Structural floor of a small camera drone's deck, between hull and top covers; 30,000 a year, outdoors. Millimetres from the airframe's centre, x aft, z up from the ground.
- Covers: seam z 32.2, x −67.4 to 70.4, y ±33.6; screws (±35, ±27.3).
- Arm barrels below: tops z 27.5. Folded motors pass at y ±18.25.
- Hull bosses, x, y, z: (−38, ±8, 12.8), (55, ±8, 22). Hull's rim z 27.8, but 18.5 along the sides at and between the arms.
- Battery: x −40.2 to 38.6, y ±15.3, underside z 18.2; shallow front to x −47, z 29.2. Side hooks at x 0, 6 wide, tips y ±16.2, tops z 24.4. Plug 5 x 10.6 at x 32.5. The lid's wings hang down both sides, out to y ±17.9 and down to z 26.2; x ±15.4 there, ±17.3 at the seam.
- Detent rings Ø10, ears 13 x 2: (±49.5, ±23.8).
- Boards' undersides z 31.2; screws (−60.5, −11), (−52.2, −11), (52.5, ±11.7). Thumb load 20 N at (−54, 0).
- Camera: trunnions Ø4, x −59, z 16.7, ends y ±12.2; level stop x −65, z 24.75.
- Nose strip's tabs: (−62.3, ±18.5).
- Lead openings: (−59, 14.1), (55.5, 0).

One piece has to hold the battery, carry the boards and join hull to covers, so it is a PC-ABS moulding that opens at the seam. Shallow tubs fore and aft have a 1.2 mm floor, 0.3 mm above the barrels. The battery well hangs between them.

The well is 15.5 mm to each side at its mouth, which leaves the pack at least 0.2 mm. Its flanks are about 2.5 mm thick beside the folded motors, deep enough for pockets that take the hooks. The ledges lie at z 24.6, 0.2 above the hooks. The pockets run out through the well's floor, so the mould forms the ledges without slides.

Round holes of 10.4 mm pass the detent rings, and slots 2.12 mm wide stop their ears from turning. A 3.6 mm post passes the thumb load to the floor, whose bending is to be tested. Fingers reach down to close the camera's trunnion slots, and a brow in front forms its level stop.

The model, in CadQuery:

```python
"""Middle frame."""

import math
import cadquery as cq

SIDES = (-1, 1)
WALL = 1.2
DRAFT = 1
PLAY = 0.15  # a side, between mouldings
SEAM_Z = 32.2
DECK_Z = 27.8  # underside
DECK_ROWS = [  # x, half width, crown, keel, fullness of the crown
    (-70.5, 21.8, 35.4, 26.9, 3.8), (-67.5, 24.2, 36.4, 26.7, 3.6), (-64, 27.6, 37.6, 26.7, 3.2), (-60, 30.4, 38.7, 26.8, 2.9),
    (-55, 32.2, 39.6, 26.9, 2.6), (-47, 33.3, 40.4, 27, 2.5), (-32, 33.6, 41.1, 27, 2.5), (0, 33.6, 41.4, 27, 2.5),
    (30, 33.6, 41.1, 27, 2.6), (43, 33.6, 40.8, 27, 2.7), (53, 32.8, 40.4, 27, 2.9), (60, 31.4, 39.8, 27, 3.1),
    (65, 29.4, 38.9, 27.3, 3.3), (68, 26.8, 37.7, 27.7, 3.4), (70.6, 22.5, 36, 28.5, 3.5)]
TAIL_FACE = [(68.6, 40, 0), (71.1, 0, 380)]  # half of its plan
TAIL_RECESS = (69.5, 14)  # under the seam: floor, half width
DECK_ROOM_END = 68.2
NOSE_X = -67.4  # where the strip meets the shells
WAIST_Y = 18
NOTCH = [(19.5, WAIST_Y, 4), (25.3, 22, 6), (27.5, 30.3, 2), (29.5, 33, 1), (30, 40, 0)]
NOTCH_ROOM = [(25, 16.7, 0.8), (25, 19.6, 0.8), (26.6, 22, 3), (28.7, 29.8, 1), (30.7, 32.6, 2), (31.2, 40, 0)]
DECK_SCREW = (35, 27.3)
DECK_SCREW_Z = 29.6
ARCH_Y, ARCH_Z, LOBE_Z = (14.4, 16.3), 31.4, 26.7  # between the strip's round lobes: half width at its top and foot
STRIP_PEG = (-62.3, 18.5)
BUTTON_X = -54
SPLIT_Z = 18.5
CHEEK_X = -65.2
BAY_Y = 10.4
HULL_SCREWS = [(-38, 8, 12.8), (55, 8, 22)]  # x, y, height of the joint
HINGE_X, HINGE_Y = 49.5, 23.8
DETENT_D = 10
DETENT_EAR_W = 2
CAMERA_AT = (-59, 0, 16.7)
CAMERA_H = 16.2
TRUNNION_D = 4
LID_X = (-47, 38.6)
PACK_STEP_X = -40.2
WELL_Y, WELL_Z = 15.5, 17
WING = [(-21, 44, 0), (-15.4, 26.2, 1.8), (15.4, 26.2, 1.8), (21, 44, 0)]
HOOK_Y = 16.2
HOOK_Z = (22.1, 24.4)
CATCH_Z = HOOK_Z[1] + 0.2
PLUG_X = 32.5
PLUG_W = 10.6
NOSE_BOARD_Z = 31.2
NOSE_HOLES = [(-60.5, -11), (-52.2, -11)]
NOSE_BOARD_RESTS = [(-61, 6.5), (BUTTON_X, 0)]
GPS_HOLES = [(52.5, -11.7), (52.5, 11.7)]
GPS_PLUG_X = 55.5  # hangs down through the frame
PILOT, SMALL_PILOT = 1.35, 1.1
SLOPE = math.tan(math.radians(DRAFT))
ACROSS = "XZ"  # sketches of the side view; its normal is -y


def outline(corners, height, inset=0.0, on="XY"):
    """A closed wire through corners (x, y, radius), drawn in by inset."""
    points = [cq.Vector(x, y) for x, y, _ in corners]
    sense = math.copysign(1, sum(a.cross(b).z for a, b in zip(points, points[1:] + points[:1])))
    wire = cq.Workplane(on).workplane(offset=height)
    for k, corner in enumerate(corners):
        come = (points[k] - points[k - 1]).normalized()
        go = (points[(k + 1) % len(points)] - points[k]).normalized()
        angle = math.atan2(come.cross(go).z, come.dot(go))
        left = cq.Vector(-(come + go).y, (come + go).x).normalized()
        at = points[k] + left * (sense * inset / math.cos(angle / 2))
        radius = corner[2] - inset * math.copysign(1, angle * sense) if corner[2] else 0
        run = radius * math.tan(abs(angle) / 2)
        start, end = at - come * run, at + go * run
        wire = wire.lineTo(start.x, start.y) if k else wire.moveTo(start.x, start.y)
        if radius:
            middle = at + left * math.copysign(radius * (1 / math.cos(angle / 2) - 1), angle)
            wire = wire.threePointArc((middle.x, middle.y), (end.x, end.y))
    return wire.close()


def span(x0, x1, y0, y1, r=0.0):
    return [(x0, y0, r), (x1, y0, r), (x1, y1, r), (x0, y1, r)]


def around(x, y, length, width, r=0.0):
    return span(x - length / 2, x + length / 2, y - width / 2, y + width / 2, r)


def both_sides(half):
    return [*half, *((x, -y, r) for x, y, r in reversed(half) if y)]


def pair(corners):
    return [[(x, s * y, r) for x, y, r in corners] for s in SIDES]


def pad(shapes, start, end, draft=DRAFT, inset=0.0, on="XY"):
    """Extrudes outlines from start to end; they narrow by draft on the way, or widen if it is negative."""
    solids = []
    for corners in shapes if isinstance(shapes[0], list) else [shapes]:
        foot = outline(corners, start, inset, on)
        if draft:
            head = outline(corners, end, inset + abs(end - start) * math.tan(math.radians(draft)), on)
            solids.append(cq.Solid.makeLoft([foot.val(), head.val()], True))
        else:
            solids.append(foot.extrude(end - start).solids().val())
    return cq.Workplane(obj=cq.Compound.makeCompound(solids))


def post(spots, d, start, end, draft=DRAFT):
    """Round bosses or holes, d across at start, which narrow by draft toward end."""
    high = abs(end - start)
    cone = cq.Solid.makeCone(
        d / 2, d / 2 - high * math.tan(math.radians(draft)), high, cq.Vector(0, 0, start), cq.Vector(0, 0, end - start))
    return cq.Workplane(obj=cq.Compound.makeCompound([cone.moved(cq.Location((x, y, 0))) for x, y in spots]))


def hole(spots, d, start, end, on="XY"):
    return cq.Workplane(on).workplane(offset=start).pushPoints(spots).circle(d / 2).extrude(end - start)


def mirrored(spots):
    return [(x, s * y) for x, y in spots for s in SIDES]


HINGES = mirrored([(-HINGE_X, HINGE_Y), (HINGE_X, HINGE_Y)])


def evenly(rows, count):
    """Rows at even steps, on curves through the given ones that never overshoot them."""
    steps = [math.dist(a[:4], b[:4]) ** 0.6 for a, b in zip(rows, rows[1:])]
    rates = [[(v - u) / h for u, v in zip(a, b)] for a, b, h in zip(rows, rows[1:], steps)]
    slopes = [rates[0], *([2 * p * q / (p + q) if p * q > 0 else 0 for p, q in zip(a, b)] for a, b in zip(rates, rates[1:])), rates[-1]]
    out = []
    for i in range(count):
        s, k = i * sum(steps) / (count - 1), 0
        while k < len(steps) - 1 and s > steps[k]:
            s, k = s - steps[k], k + 1
        t, h = s / steps[k], steps[k]
        out.append([(1 + 2 * t) * (1 - t) ** 2 * a + t * (1 - t) ** 2 * h * p + t * t * (3 - 2 * t) * b + t * t * (t - 1) * h * q
                    for a, b, p, q in zip(rows[k], rows[k + 1], slopes[k], slopes[k + 1])])
    return out


def arch(x, half, base, high, fullness):
    """A section of the deck on one side of its seam."""
    steps, lean, points = 14, 2 * SLOPE * abs(high), []
    for k in range(steps + 1):
        c, s = math.cos(math.pi * k / steps), abs(math.sin(math.pi * k / steps))
        r = (abs(c) ** fullness + s ** fullness) ** (-1 / fullness)
        points.append(cq.Vector(x, (half - lean * r * s) * r * c, base + high * r * s))
    ways = [cq.Vector(0, -lean, way * high) * (math.pi / steps) for way in (1, -1)]
    curve = cq.Edge.makeSpline(points, tangents=ways, parameters=list(range(steps + 1)), scale=False)
    return cq.Wire.assembleEdges([curve, cq.Edge.makeLine(points[-1], points[0])])


def deck(wall=0.0):
    """The deck below its seam, and a little past it; with a wall, the room in it."""
    rows = DECK_ROWS
    if wall:
        neighbours = list(zip(rows[:1] + rows[:-1], rows[1:] + rows[-1:]))
        grow = lambda a, b, i: wall * math.hypot(1, (b[i] - a[i]) / (b[0] - a[0]))
        rows = [(r[0], r[1] - grow(a, b, 1), r[2] - grow(a, b, 2), r[3] + grow(a, b, 3), r[4]) for r, (a, b) in zip(rows, neighbours)]
    base = SEAM_Z + (0.8 if wall else 0.4)
    sections = [arch(x, half, base, keel - base, 4.5) for x, half, _, keel, _ in evenly(rows, 26)]
    return cq.Workplane(obj=cq.Solid.makeLoft(sections))


def lid_end(end):
    return LID_X[end > 0] + end * 0.2


def room_plan(end, reach):
    return both_sides([(lid_end(end) + end * WALL, NOTCH_ROOM[0][1], 3.4), *((end * x, y, r) for x, y, r in NOTCH_ROOM), (reach, 41, 0)])


def deck_screws(end):
    return mirrored([(end * DECK_SCREW[0], DECK_SCREW[1])])


def nose_arch(top, *rest):
    """The arch seen from the front, and the rest of an outline's right half."""
    half = [(ARCH_Y[0], top, 1.5), (ARCH_Y[1], LOBE_Z, 4.2), *rest]
    return [*((-y, z, r) for y, z, r in half[::-1]), *half]


def hook_pockets():
    return pair(span(-3.6, 3.6, 14.2, HOOK_Y + 0.3))


def well_plan(x0):
    return span(x0, lid_end(1), -WELL_Y, WELL_Y, 2.2)


NOSE_SLOT_AT = (-59, 14.1)
FRAME_SLOTS = [around(*NOSE_SLOT_AT, 7, 3.6, 0.6), around(GPS_PLUG_X, 0, 4.4, 9.4, 0.6)]  # pass the nose lead's plug, 6 x 2.8, and the GPS socket

floor = DECK_Z + WALL
screws = deck_screws(-1) + deck_screws(1)

tubs = (
    deck(WALL)
    .intersect(pad([room_plan(-1, NOSE_X + WALL), room_plan(1, DECK_ROOM_END)], SEAM_Z + 0.2, floor))
    .cut(pad(span(NOSE_X, CHEEK_X + WALL, -ARCH_Y[1] - 0.8, ARCH_Y[1] + 0.8), SEAM_Z + 0.2, floor - 0.3, -DRAFT))  # wall behind the arch
)

fittings = (  # on the floor of the tubs
    post(HINGES, DETENT_D + 2.6, SEAM_Z - 0.3, floor - 0.3, -DRAFT)
    .cut(pad([around(x, y, 15, DETENT_EAR_W + 0.12) for x, y in HINGES], floor, SEAM_Z, 0))
    .union(post(screws, 5.9, SEAM_Z - 0.5, floor - 0.3, -DRAFT))
    .union(post(NOSE_HOLES + GPS_HOLES + NOSE_BOARD_RESTS, 3.6, NOSE_BOARD_Z, floor - 0.3, -DRAFT))
    .union(post(mirrored([STRIP_PEG]), 3, SEAM_Z - WALL, floor - 0.3, -DRAFT))
    .union(post(mirrored([STRIP_PEG]), 1.5, SEAM_Z - WALL, SEAM_Z - 0.1))
)

waist = pad(
    [(-38.5, DECK_Z + 0.5, 0), (-38.5, 25.4, 0), (-32, SPLIT_Z, 0), (32, SPLIT_Z, 0), (38.5, 25.4, 0), (38.5, DECK_Z + 0.5, 0)],
    -20, 20, 0, on=ACROSS,
).intersect(pad(span(-38.4, 38.4, -WAIST_Y, WAIST_Y), SEAM_Z, SPLIT_Z))
fingers = (  # close the trunnion slots
    pad(pair(around(CAMERA_AT[0], BAY_Y + 0.8, TRUNNION_D + 0.2, 1.5)), DECK_Z + 0.5, CAMERA_AT[2] + 1)
    .cut(hole([CAMERA_AT[::2]], TRUNNION_D + 0.2, -15, 15, ACROSS))
)
below = pad(well_plan(PACK_STEP_X - 0.2), DECK_Z + 0.5, WELL_Z, inset=-0.85).union(waist)
for (x, y, z), top in zip(HULL_SCREWS, (WELL_Z, DECK_Z)):
    below = below.union(post(mirrored([(x, y)]), 3.8, z, top + 0.3, -DRAFT))
below = (
    below
    .union(pad(span(CHEEK_X, CHEEK_X + WALL, -BAY_Y + 0.2, BAY_Y - 0.2), DECK_Z + 0.5, CAMERA_AT[2] + CAMERA_H / 2 - 0.05))  # brow, the camera's level stop
    .union(fingers)
)

frame = (
    deck()
    .intersect(pad(both_sides([(NOSE_X, 40, 0), *((-x, y, r) for x, y, r in NOTCH[::-1]), *NOTCH, *TAIL_FACE]), SEAM_Z, DECK_Z))
    .cut(pad(nose_arch(ARCH_Z - 0.6, (22, LOBE_Z, 0), (22, 20, 0)), NOSE_X - 1, CHEEK_X - 0.1, 0, on="YZ"))
    .cut(pad(span(TAIL_RECESS[0], 72, -TAIL_RECESS[1], TAIL_RECESS[1]), DECK_Z, SEAM_Z - WALL))
    .cut(tubs)
    .union(fittings)
    .union(below)
    .cut(pad(well_plan(lid_end(-1)), SEAM_Z + 0.1, floor))
    .cut(pad(well_plan(PACK_STEP_X - 0.2), SEAM_Z + 0.1, WELL_Z + WALL))
    .cut(pad(WING, -19, 19, 0, -PLAY, ACROSS))
    .cut(pad(hook_pockets(), WELL_Z - 0.1, CATCH_Z))
    .cut(pad(around(PLUG_X, 0, 6, PLUG_W + 1, 0.6), WELL_Z - 1, floor + 0.2, 0))
    .cut(pad(FRAME_SLOTS, DECK_Z - 1, floor + 0.2, 0))
    .cut(pad(pair(span(NOSE_X - 1, NOSE_X + 2, STRIP_PEG[1] - 1, STRIP_PEG[1] + 3.4)), SEAM_Z - WALL, SEAM_Z + 1, 0))
    .cut(post(HINGES, DETENT_D + 0.4, SEAM_Z, DECK_Z - 0.1))
    .cut(hole(screws, 3.6, DECK_Z - 0.1, DECK_SCREW_Z))
    .cut(hole(screws, 1.9, DECK_SCREW_Z, SEAM_Z))
    .cut(hole(screws, 4, DECK_SCREW_Z + WALL, SEAM_Z))
    .cut(hole(NOSE_HOLES + GPS_HOLES, SMALL_PILOT, DECK_Z - 0.1, SEAM_Z))
)
for x, y, z in HULL_SCREWS:
    frame = frame.cut(hole(mirrored([(x, y)]), PILOT, z, z + 4.5))

result = frame
```
